- Job: keep fingers off two live solder forks under a grey terminal housing. It goes on from the front, after soldering.
- Datum: the housing's lower front edge, midway between two poles at 7.5 mm pitch.
- From there the housing's underside slopes 8 mm down over 13.2 mm back. A sill 13.9 mm wide hangs below it, from 1.25 to 5.2 mm back and 4.3 mm down. Midway between the poles, a web of it 1 mm wide runs on to 7.1 mm back.
- Each pole has a window through the sill, 5.05 mm wide and 2.45 high, centred 2.15 mm down. A moving clamp apron, 2.8 mm wide, dips into its middle.
- The forks are 5 mm wide, with roots reaching 2.9 mm left of each pole's centre, and lie 3.9 to 13.2 mm back, undersides 8 mm down. Their leads rise from below.
- A bobbin flange lies 17.5 mm down.
- Cabinet air reaches 40 °C, shipping gives 5 g, and V-0 is required.
- 10,000 are needed a year.

Soldering needs the forks open at the front, so the guard is a separate piece that closes them afterwards. Its front wall, 1.0 to 1.2 mm thick, reaches 4.5 mm below the forks. The side walls run 13.2 mm back, as far as the forks do. A middle wall makes a bay for each pole, with 0.8 mm free on either side of the fork's prongs and 0.4 mm beside its root. The bottom stays open for the leads.

Two clips a pole pass through the sill's window and catch behind it. They stand 3.3 mm apart, so the 2.8 mm apron can move between them. Each is 0.8 mm thick and bends 0.4 mm over 4.05 mm: 1.5 x 0.8 x 0.4 / 4.05² = 2.9 % strain. Unfilled PA6 takes that once, and the V0 grade meets the flame rating. While they bend, less than 2.5 mm stays between the clips, so both clamps must be screwed up clear of the windows when the cover goes on.

The barbs point sideways and keep one section over their height, so a mould opening up and down releases them without slides. The cover is grey like its housing.

The part in build123d (millimetres):

```python
"""Output cover. The brief's datum lies at (0, -8.2, -8) here; Y points back and Z up."""

from math import radians, tan
from build123d import *

DRAFT = 0.5
SLOPE = tan(radians(DRAFT))
STRIP_T = 0.8
PITCH = 7.5
LEG_Y = 4.2
IN_BACK = 7
OUT_POLES = 2
FRONT = -8.2
SEAM = -8
BOTTOM = -16
SKIRT = -20.5
END_WALL = 0.4
PLAY = 0.3
HOOK_Z = -3.5
COVER_T, BAY_W, SILL_Z = 1.2, 6.6, -12.3
CLIP_X, CLIP_T, CLIP_TOP, CLIP_LOW, CLIP_Y, CLIP_BARB = 2.45, 0.8, -9, -11.3, -2.95, 0.45


def row(count):
    """Places at the terminal pitch, about the middle."""
    return [(i - (count - 1) / 2) * PITCH for i in range(count)]


def outline(corners, plane=Plane.XY):
    """A sketch through corners (u, v) or (u, v, radius)."""
    with BuildSketch(plane) as sketch:
        with BuildLine():
            Polyline([c[:2] for c in corners], close=True)
        make_face()
        for u, v, radius in (c for c in corners if len(c) == 3):
            fillet(sketch.vertices().sort_by_distance((u, v, 0))[0], radius)
    return sketch.sketch


def pad(width, y0, y1, z0, z1, xs=(0,), taper=DRAFT, mode=Mode.ADD):
    """Rectangular pads or pockets that start at z0 and narrow toward z1."""
    with BuildSketch(Plane((0, (y0 + y1) / 2, z0), (1, 0, 0), (0, 0, z1 - z0))) as sketch:
        with Locations([(x, 0) for x in xs]):
            Rectangle(width, abs(y1 - y0))
    extrude(sketch.sketch, abs(z1 - z0), taper=taper, mode=mode)


def underside(back):
    """A housing's lower edge in side view: the seam with its cover, then the bottom and up the back. Only the seam is used here."""
    return [(FRONT, SEAM), (LEG_Y + STRIP_T, BOTTOM), (back - (HOOK_Z - BOTTOM) * SLOPE, BOTTOM), (back, HOOK_Z)]


def sill_width(poles):
    return (poles - 1) * PITCH + BAY_W - 0.2


def sill_room(poles):
    """What a cover leaves free for the housing's sill."""
    with BuildPart() as room:
        pad(sill_width(poles) + PLAY, FRONT + COVER_T - 0.05, 0, SEAM, SILL_Z - 0.1)
    return room.part


poles = OUT_POLES

xs, width, inside = row(poles), poles * PITCH + 2 * END_WALL, FRONT + COVER_T
x, tip, flare = CLIP_X - CLIP_T, CLIP_Y + 1.5, (SILL_Z - 0.1 - SKIRT) * SLOPE
clip = [(x, inside - 0.2), (CLIP_X, inside - 0.2), (CLIP_X, CLIP_Y), (CLIP_X + CLIP_BARB, CLIP_Y),
        (CLIP_X + CLIP_BARB, CLIP_Y + 0.3), (CLIP_X - 0.15, tip), (x, tip)]
with BuildPart() as body:
    pad(width, FRONT, IN_BACK, SEAM, SKIRT)
    extrude(outline([(FRONT + 3, SKIRT), (FRONT, SKIRT), *underside(0)[:2]], Plane.YZ), width, both=True, mode=Mode.INTERSECT)
    pad(BAY_W + 2 * flare, inside - flare, IN_BACK, SKIRT, SEAM, xs, mode=Mode.SUBTRACT)
    add(sill_room(poles), mode=Mode.SUBTRACT)
    with BuildSketch(Plane.XY.offset(CLIP_LOW)):
        for at in xs:
            add(outline([(at + u, v) for u, v in clip]))
        mirror(about=Plane.YZ)
    extrude(amount=CLIP_TOP - CLIP_LOW, dir=(0, 0, 1))

result = body.part
```
